- The wheel passes a motor's torque to the innermost of three concentric shafts in a robot's forearm.
- Datum: rear face of the teeth; z forward along the shaft.
- Pinion: module 2, 30 teeth, centre distance 90 mm, face 14 mm from z = 0.
- Shaft: hexagon 10 mm across flats, from z = 11 forward to 35, where it turns round. It floats 1 mm each way. An 18 mm washer and a screw head stand on its rear end.
- The next wheel's rear face is at z = 17. It holds a 17 × 30 × 7 mm ball bearing from there, and a 17 × 28 × 7 mm lip seal from z = 25. Both run on this part.
- 8 N m continuous, 20 N m peak, 2,280 rpm, in an oil bath. No oil may reach the shaft.
- 30 a year.

A centre distance of 90 mm with a 30-tooth pinion gives 60 teeth of module 2. At 2,280 rpm they run at 14 m/s, so 16MnCr5 is hobbed and case-hardened for wear. The load is light: 20/0.06 = 333 N at the teeth.

In front of the teeth a 17 mm hub carries the bearing and then the seal's lip, both ground after hardening. A narrow 21 mm shoulder at z = 17 touches only the bearing's inner ring. A cone at the hub's end leads it into the seal.

The broached hexagon is 10.03 mm, so the shaft can slide as the forearm warms. Its corners leave 2.7 mm of wall under the bearing; torsion there is about 26 MPa at peak.

From the rear, a recess 22 mm wide and 12 mm deep gives the washer and screw room to float. Its mouth takes a pressed end cap, which keeps the bath's oil out of the hexagon and the forearm.

CAD program (CadQuery, mm):

```python
"""Flange wheel."""

import math
import cadquery as cq

LEAD_IN = 0.6
BEARINGS = {"6001": (12, 28, 8), "6903": (17, 30, 7), "6806": (30, 42, 7), "6010": (50, 80, 16)}
LIP_SEALS = {"roll": (48, 72, 8), "pitch": (30, 40, 7), "flange": (17, 28, 7)}  # DIN 3760, one on each wheel's hub, 1 behind its bearing
WRIST_MODULE, WRIST_TEETH, WRIST_FACE = 2, (30, 60), 14  # the three spur pairs run in an oil bath, at 14 m/s at most
GEAR_PLANES = {"flange": 18, "pitch": 35, "roll": 52}  # from the motors' faces
SHAFT_HEX = 10
HEX_PLAY = 0.03


def polar(r, angle):
    return r * math.cos(math.radians(angle)), r * math.sin(math.radians(angle))


def ring(d, n, start=None):
    """n points on a circle, half a step off the x axis unless start says otherwise."""
    return [polar(d / 2, (180 / n if start is None else start) + 360 * k / n) for k in range(n)]


def spun(*profile):
    """Corners (radius, z), revolved about z."""
    return cq.Workplane("XZ").polyline(profile).close().revolve(360, (0, 0), (0, 1))


def flank(module, teeth, r, backlash):
    """Half the angle of an involute tooth at the radius r."""
    involute = lambda a: math.tan(a) - a
    pitch, slant = module * teeth / 2, math.radians(20)
    return math.degrees((math.pi * module / 2 - backlash) / (2 * pitch) + involute(slant) - involute(math.acos(min(pitch * math.cos(slant) / r, 1))))


def backlash(module):
    return 0.04 * module


def spur(module, teeth):
    """A spur gear's outline, with a tooth on the x axis."""
    pitch = module * teeth / 2
    root, tip = pitch - 1.25 * module, pitch + module
    form = max(pitch - 0.9 * module, pitch * math.cos(math.radians(20)))
    side = [(r, flank(module, teeth, r, backlash(module))) for r in (form, pitch, tip)]
    foot = (root, side[0][1] + math.degrees(0.2 * module / root))  # the hob's rounded tip leaves a fillet
    outline = cq.Workplane("XY")
    for k in range(teeth):
        rise, fall = ([polar(r, 360 * k / teeth + way * a) for r, a in [foot] + side] for way in (-1, 1))
        outline = outline.lineTo(*rise[0]) if k else outline.moveTo(*rise[0])
        outline = (
            outline.lineTo(*rise[1])
            .threePointArc(rise[2], rise[3])
            .lineTo(*fall[3])
            .threePointArc(fall[2], fall[1])
            .lineTo(*fall[0])
        )
    return outline.close()


GEAR_STEP = GEAR_PLANES["pitch"] - GEAR_PLANES["flange"]
WHEEL_L = {"pitch": 44, "flange": 34}
END_RECESS = 12
END_CAP = (22, 4)

bore, outside, wide = BEARINGS["6903"]
track, end = LIP_SEALS["flange"][0] / 2, WHEEL_L["flange"]

# The bearing stands on the shoulder, and a cone leads the hub into its lip seal.
hub = spun(
    (0, WRIST_FACE),
    (outside / 2 + 3, WRIST_FACE),
    (outside / 2 + 3, GEAR_STEP - 0.5),
    (bore / 2 + 2, GEAR_STEP - 0.5),
    (bore / 2 + 2, GEAR_STEP),
    (bore / 2, GEAR_STEP),
    (track, end - 2),
    (track - LEAD_IN, end),
    (0, end),
)

# A bore with a lead-in.
recess = spun(
    (0, 0),
    (END_CAP[0] / 2 + LEAD_IN, 0),
    (END_CAP[0] / 2, LEAD_IN),
    (END_CAP[0] / 2, END_RECESS),
    (0, END_RECESS),
)

hexagon = (
    cq.Workplane("XY")
    .polyline(ring((SHAFT_HEX + HEX_PLAY) / math.cos(math.pi / 6), 6))
    .close()
    .extrude(end)
)

wheel = spur(WRIST_MODULE, WRIST_TEETH[1]).extrude(WRIST_FACE).union(hub).cut(hexagon).cut(recess)

result = wheel
```
